A rail on each side of a trolley's base ties the side plate and an upright to the steel channel below, and 300 are needed a year. With the rearmost channel hole as datum, the channel has M6 clearance holes at 0, 200, 430 and 660 mm, 17.5 mm inward of the side plate's face; the side plate has M6 clearance holes at 25, 175, 350, 490, 610 and 685 mm, 10 mm above the channel; and a bracket with M5 clearance holes at 529 and 565 mm, also 17.5 mm inward, sits 20 mm above the channel, level with the upright's 6 x 172 mm foot. The foot brings down at most 1,050 N, half the loaded cart, and castor bolt heads limit the rail to 43 mm inward of the side plate.

Three parts meet here on three different faces, so a solid bar with threads in it is simpler than a folded section with nuts. I saw it from 35 x 20 mm aluminium 6061-T6. The 20 mm height puts the upright's foot at its level, and the 35 mm width puts the channel and bracket screws on the centreline and leaves 8 mm to the castor bolt heads.

Strength is no issue: 1,050 N on a 6 x 172 mm foot is about 1 MPa.

The M6 threads for the side plate go right through the bar. With the other holes on the centreline, one part then serves left and right. The vertical threads are blind, M6 from below and M5 from above, and lie at least 25 mm along from the cross holes, so none of them meet. The bar is 765 mm long and has an 8 x 2 mm flute milled along its top.

CAD program (CadQuery, mm):

```python
"""Runner. The rearmost channel hole, the brief's datum, is at y = -260; y runs forward, and z = 0 is the channel's top."""

import cadquery as cq

SIDES = (-1, 1)
THREAD = {3: 0.5, 4: 0.7, 5: 0.8, 6: 1, 8: 1.25, 10: 1.5}
CORE = {3: 2.5, 4: 3.3, 5: 4.2, 6: 5, 8: 6.8, 10: 8.5}
RUNNER_W, RUNNER_H, RUNNER_Y, FLUTE_W, FLUTE = 35, 20, (-280, 485), 8, 2
BASE_SCREW_Y, SIDE_SCREW_Y = (-260, -60, 170, 400), (-235, -85, 90, 230, 350, 425)
UPRIGHT_Y = (287, 440)
ANGLE_Y = UPRIGHT_Y[0]
ANGLE_DOWN = 18


def drill(body, plane, places, d, depth):
    """Round holes from a workplane; a negative depth goes against its normal."""
    return body.cut(plane.pushPoints(places).circle(d / 2).extrude(depth, combine=False))


def tap(body, plane, places, m, depth, way=1):
    """Blind threads, drilled three pitches deeper."""
    body = drill(body, plane, places, m, way * depth)
    return drill(body, plane, places, CORE[m], way * (depth + 3 * THREAD[m]))


length = RUNNER_Y[1] - RUNNER_Y[0]
bottom = cq.Workplane("XY")
top = cq.Workplane("XY", origin=(0, 0, RUNNER_H))
side = cq.Workplane("YZ", origin=(-RUNNER_W / 2, 0, 0))

runner = cq.Workplane("XY", origin=(0, sum(RUNNER_Y) / 2, 0)).rect(RUNNER_W, length).extrude(RUNNER_H)
flute = cq.Workplane("XY", origin=(0, sum(RUNNER_Y) / 2, RUNNER_H)).rect(FLUTE_W, length).extrude(-FLUTE)
runner = runner.cut(flute)
runner = tap(runner, bottom, [(0, y) for y in BASE_SCREW_Y], 6, 12.5)
runner = tap(runner, top, [(0, ANGLE_Y + s * ANGLE_DOWN) for s in SIDES], 5, 14, way=-1)
runner = drill(runner, side, [(y, RUNNER_H / 2) for y in SIDE_SCREW_Y], 6, RUNNER_W)  # M6 through: it serves either side

result = runner
```
